- In a butterfly valve, a flat metal seal is clamped to the disc. This part stops fluid from creeping between the two.
- Disc: a ring groove from 80.4 to 87.6 mm diameter, 0.3 mm deep.
- Seal: its flat back closes the groove, and must come to rest on the disc's metal at both sides of it.
- Clamping: six M6 screws on a 70 mm circle, inside the groove.
- Pressure comes from the disc's outer edge: 16 bar cold, 12.5 bar at 200 °C, 17.6 bar in the test.
- Fluids: water, steam and light oil. Nothing moves here once clamped.
- Our shop has a router, but no knife table for soft sheet.
- We need 3,000 a year.

Steam at up to 200 °C rules out common rubber, and PTFE would creep and lose its squeeze. Flexible graphite stands the heat and all three fluids.

The sheet is 0.5 mm thick and the groove 0.3 mm deep, so the screws squeeze it by 40% before the seal meets metal. From then on the metal carries the clamping force, and the graphite cannot be crushed further.

The ring runs from 81 to 87 mm. That leaves 0.3 mm free at each edge of the groove, so it drops in without being pinched under the seal. It needs no holes, as the screws lie inside it.

It is a flat ring without steps, which the router cuts from sheet.

The model, in CadQuery:

```python
"""Seal gasket."""

import cadquery as cq

SHEET_BORE = 81
SHEET_D = 87
SHEET_T = 0.5

result = (
    cq.Workplane("XY")
    .circle(SHEET_D / 2)
    .circle(SHEET_BORE / 2)
    .extrude(SHEET_T)
)
```
